This joins the two leaves of a small door hinge for good.

- The leaves' knuckles are curled from steel sheet, with eyes of 2.4 mm bore. Together they span 24 mm along the axis, which is the datum, measured from the outer face of one end knuckle.
- The end knuckles belong to the fixed leaf. The middle one, 10 mm wide, turns through 170 degrees, and has 0.4 mm of play on each side within the 24 mm.
- Free room: 2 mm beyond each end, and 2.4 mm in radius there.
- Load: up to 20 N across the middle knuckle.
- It must not work out in service, and is never taken apart.
- Indoor use, no lubrication.
- 8,000 a year.

Since the hinge is never opened, the pin can be closed for good at both ends. It is cold headed from 2.2 mm wire in C10C, a soft steel that takes a head in one blow and a peened tail afterwards. Turning would waste metal and time at 8,000 a year.

The shank is 24 mm long between its heads and runs in the 2.4 mm eyes with 0.2 mm of play. The head is 3.6 mm across and 0.8 mm high. The tail goes through the eyes as plain wire and is then peened to 3 mm across and 0.6 mm high. Both are wider than the bore and fit the room at the ends.

Strength does not set the size: 20 N over two shear planes of 3.8 mm² is under 3 MPa. The pin is blackened like the leaves.

The model, in CadQuery:

```python
"""Hinge pin. The origin is on the axis at the middle of the shank, 12 mm from the end knuckles' outer faces; the head is at +z."""

import cadquery as cq

HINGE_W = 24
PIN_D = 2.2
PIN_HEAD, PIN_TAIL = (3.6, 0.8), (3, 0.6)               # diameter and height; the tail is peened

result = (
    cq.Workplane("XY")
    .circle(PIN_D / 2)
    .extrude(HINGE_W / 2, both=True)
    .union(cq.Workplane("XY", origin=(0, 0, HINGE_W / 2)).circle(PIN_HEAD[0] / 2).extrude(PIN_HEAD[1]))
    .union(cq.Workplane("XY", origin=(0, 0, -HINGE_W / 2)).circle(PIN_TAIL[0] / 2).extrude(-PIN_TAIL[1]))
)
```
